A driverless floor scrubber has a steel guard band round its nose. This part carries the band's right end from the chassis.

Datum: floor midway between the drive wheels; x left, y aft, z up.

- Chassis plate: top at z 300, outer edge at x −408, M8 nuts under it at x −385, y −82 and −127.
- Guard: inner face at x −434. Four M6 screws enter from outside at y −59 and −93, z 40 and 112. No nuts can be held behind them.
- Wheel to clear: 300 mm diameter, axle at y 0, z 150, between x −370 and −420; its cap bulges to −424 at the centre. It rises 4 mm.
- Load: 800 N at z 45, from ahead or from the side, all on this part in the worst case.
- Wet floors, detergent, knocks.
- 300 a year.

The side push decides the thickness. It acts 258 mm below the chassis joint, so the flange there must carry 800 × 258 = 206 N·m. Across its two 9 mm bolt holes, 66 mm of width remains. In 10 mm plate that gives 188 MPa. S235 would leave only a quarter in hand for knocks, so I take S355MC, a cold-forming grade that also stands the tight bend. At 6 mm it would be over 520 MPa.

One laser-cut plate, milled on one face and bent once, does the job. The upright leg lies against the guard between x −424 and −434, ahead of the wheel cap's crown, and below z 180 its inner face is milled back to x −427. The flange lies on top of the chassis plate, so the two M8 screws go in from above. A 16 mm inside bend radius takes the sheet round the plate's edge and over the tyre's shoulder; a larger one would foul that edge.

Strength alone would allow 8 mm plate, at 293 MPa, but such a leg does not clear the tyre under the full side push. As a cantilever 84 mm wide it bends in by 800 × 258³ / (3 × 206,000 × 3,584) = 6.2 mm, and the flange's give adds about 1 mm. The tyre's side would be only 6 mm away, so the leg's foot would rub on it until the push ends. Thicker plate alone is no cure: at 10 mm the leg still bends about 4 mm, and only 4 mm of gap is left. So I take 10 mm plate and mill the leg's inner face back 3 mm below z 180, which leaves 7 mm beside the tyre. The thinned length adds 800 × 135³ / (3 × 206,000) × (1/2,401 − 1/7,000) = 0.9 mm of bend, and the foot's end, 23 mm below the push, swings in 0.7 mm further. That is less than 6 mm in all, so the tyre stays clear, by little more than 1 mm, less any give in the chassis plate, which this sum takes as stiff: push the first part, on its chassis, with 800 N and measure the gap. The M6 threads keep 7 mm of steel, and the thicker flange takes M8 × 25 screws.

The guard's four holes are tapped M6 straight into the leg's 7 mm foot, which does away with nuts beside the wheel. The upper rear corner is cut back. Powder coating protects the steel.

The part in CadQuery (millimetres):

```python
"""Right hanger."""

import cadquery as cq

SIDE = 440
GUARD_T = 6
GUARD_EAR_Y = -141
HANGER_T, HANGER_BEND, HANGER_X = 10, 16, 372  # the guard's hangers bear the drives' peak thrust from any side
HANGER_FOOT_T, HANGER_FOOT_Z = 7, 180  # up to this height the leg is milled thinner, so that it clears the tyre when pushed in
GUARD_SCREWS = [(y, z) for y in (-59, -93) for z in (40, 112)]
FLOOR_Z = 300  # top of the chassis plate
HANGER_SCREWS = [(385, -82), (385, -127)]
CLEAR = {3: 3.4, 4: 4.5, 5: 5.5, 6: 6.6, 8: 9}


def holes(plane, points, d, reach=12):
    """Holes through what lies within reach of the plane."""
    return plane.pushPoints(points).circle(d / 2).extrude(reach, both=True)


side = -1

x, z = SIDE - GUARD_T - HANGER_T / 2, FLOOR_Z + HANGER_T / 2
foot = SIDE - GUARD_T - HANGER_FOOT_T  # the milled face
outer, inner = x + HANGER_T / 2, x - HANGER_T / 2
top = FLOOR_Z + HANGER_T
bend = HANGER_BEND + HANGER_T  # outside radius

hanger = (
    cq.Workplane("XZ", origin=(0, -46, 0))
    .moveTo(side * outer, 22)
    .lineTo(side * outer, top - bend)
    .tangentArcPoint((-side * bend, bend))
    .lineTo(side * HANGER_X, top)
    .lineTo(side * HANGER_X, FLOOR_Z)
    .lineTo(side * (inner - HANGER_BEND), FLOOR_Z)
    .tangentArcPoint((side * HANGER_BEND, -HANGER_BEND))
    .lineTo(side * inner, 22)
    .close()
    .extrude(-GUARD_EAR_Y - 46)
)
hanger = hanger.cut(
    cq.Workplane("YZ")
    .polyline([(-57, z + 10), (-57, 240), (-46, 200), (-46, z + 10)])
    .close()
    .extrude(SIDE, both=True)
)
hanger = hanger.cut(
    cq.Workplane("XZ")
    .polyline([(side * HANGER_X, 0), (side * foot, 0), (side * foot, HANGER_FOOT_Z), (side * HANGER_X, HANGER_FOOT_Z)])
    .close()
    .extrude(SIDE)
)
hanger = hanger.cut(holes(cq.Workplane("XY", origin=(0, 0, FLOOR_Z)), [(side * u, v) for u, v in HANGER_SCREWS], CLEAR[8]))
hanger = hanger.cut(holes(cq.Workplane("YZ", origin=(side * x, 0, 0)), GUARD_SCREWS, 6))

result = hanger
```
